- One sheet of the 40 mm long stator pack in an eight-pole servo motor, up to 6,000 rpm (400 Hz).
- Datum: shaft axis; angles from the clocking pin at 0°.
- Outside: aluminium housing, bore 66 ± 0.01. The pack is shrunk in and must still grip with the housing at 110 °C.
- The 3 mm pin reaches in to radius 32.
- Inside: rotor 39.1 across.
- Twelve coils, each round its own tooth: 54 turns of wire 0.566 over its enamel.
- Slots are lined 0.3 thick. The lining's lips must leave 1.8 open for the winding needle.
- End insulators locate by six 1.5 mm pegs on a 61.2 circle, at 30° and every 60°.
- Quantity: 480,000 sheets a year for 6,000 motors, so cost per sheet counts.

Nearly half a million sheets a year justify a progressive die. M400-50A at 0.5 mm makes the pack from 80 sheets; thinner steel would lose less at 400 Hz but needs more strokes.

The outside is 66.12 mm, 0.12 over the housing's bore. A 90 K rise takes 0.065 of that, so the pack still grips at the middle of the fit. The tolerance of the outside is -0.02/+0.04, so that at the loosest, a sheet of 66.10 in a bore of 66.01, 0.025 of grip is left at 110 °C. With a lower limit of -0.045, a sheet of 66.075 would have none: the pin keeps the pack from turning, with 0.1 of play each way, but not from sliding along its groove. The 40 mm bore leaves 0.45 mm to the rotor.

Each tooth gathers the flux of 10.5 mm of bore into 5.2 mm of width. A gap field of 0.75 T would then give 1.5 T in the tooth, below hard saturation. Neighbouring teeth are 120° apart in phase, so the ring behind the slots carries up to 0.58 of a tooth's peak flux. It needs 3.0 mm to stay at the teeth's 1.5 T and has 2.95, just short: it reaches 1.53 T, still below hard saturation but with nothing to spare.

Slot mouths are 2.4 mm: the needle's 1.8 plus 0.3 of lining on each side. The pin's notch, 3.2 mm wide and 1.2 deep, and the six 1.8 mm peg holes all lie behind teeth, where there is iron to spare.

The part in CadQuery (millimetres):

```python
"""Stator lamination."""

import math
import cadquery as cq

SLOTS = 12
SHEET = 0.5
STATOR_D = 66
STATOR_BORE = 40
STATOR_SHRINK = 0.12  # goes in at 180 C; 0.05 is left with the housing at 110 C, 0.025 at the loosest: the outside is held to -0.02/+0.04
STATOR_NOTCH_W, STATOR_NOTCH_DEPTH = 3.2, 1.2
TOOTH_W = 5.2
SLOT_IN, SLOT_OUT, SLOT_APEX = 21.2, 29.3, 30.1  # SLOT_OUT counts along the tooth, the others along the slot
SLOT_MOUTH, SLOT_R, PUNCH_R = 2.4, 0.6, 0.25
PEGS = 6
PEG_PCD = 61.2
PEG_HOLE = 1.8


def polar(radius, angle):
    return radius * math.cos(math.radians(angle)), radius * math.sin(math.radians(angle))


def bolt_circle(pcd, count, first=0):
    return [polar(pcd / 2, first + 360 * i / count) for i in range(count)]


SLOT_PITCH = 360 / SLOTS
PEG_HOLES = bolt_circle(PEG_PCD, PEGS, SLOT_PITCH)


def punch(points):
    """A sheet-thick punch with a closed outline through points (x, y); a third number rounds that corner."""
    shape = cq.Workplane("XY").polyline([p[:2] for p in points]).close().extrude(SHEET)
    for radius in sorted({p[2] for p in points if len(p) == 3}):
        corners = [p[:2] for p in points if p[2:] == (radius,)]
        shape = (
            shape.edges("|Z")
            .filter(lambda e: any(math.dist((e.Center().x, e.Center().y), c) < 1e-5 for c in corners))
            .fillet(radius)
        )
    return shape


def mirrored(points):
    """The points, then the same below the x axis on the way back."""
    return points + [(p[0], -p[1], *p[2:]) for p in reversed(points)]


def slot_corners(inset=0):
    """The upper half of a slot that lies along +x: from the shoe along the tooth, then square to the tooth toward the slot's middle."""
    cos, sin = polar(1, SLOT_PITCH / 2)
    shoe, flank, root, apex = SLOT_IN + inset, TOOTH_W / 2 + inset, SLOT_OUT - inset, SLOT_APEX - inset
    points = [(shoe, (shoe * sin - flank) / cos), (root * cos + flank * sin, root * sin - flank * cos), (apex, (root - apex * cos) / sin)]
    return [(x, y, SLOT_R - inset) for x, y in points]


def slot_outline(inset=0):
    """A slot with its mouth for the winding needle."""
    mouth = SLOT_MOUTH / 2 - inset
    return mirrored([(STATOR_BORE / 2 - 1, mouth), (SLOT_IN + inset, mouth, PUNCH_R), *slot_corners(inset)])


def notch_corners():
    """The notch behind the tooth on +x; down the pack it makes the groove that runs over the housing's pin."""
    return mirrored([(STATOR_D / 2 + 1, STATOR_NOTCH_W / 2), (STATOR_D / 2 - STATOR_NOTCH_DEPTH, STATOR_NOTCH_W / 2, PUNCH_R)])


lamination = (
    cq.Workplane("XY")
    .circle((STATOR_D + STATOR_SHRINK) / 2)
    .circle(STATOR_BORE / 2)
    .pushPoints(PEG_HOLES)
    .circle(PEG_HOLE / 2)
    .extrude(SHEET)
)

slot = punch(slot_outline())
for i in range(SLOTS):
    lamination = lamination.cut(slot.rotate((0, 0, 0), (0, 0, 1), SLOT_PITCH * (i + 0.5)))

lamination = lamination.cut(punch(notch_corners()))

result = lamination
```
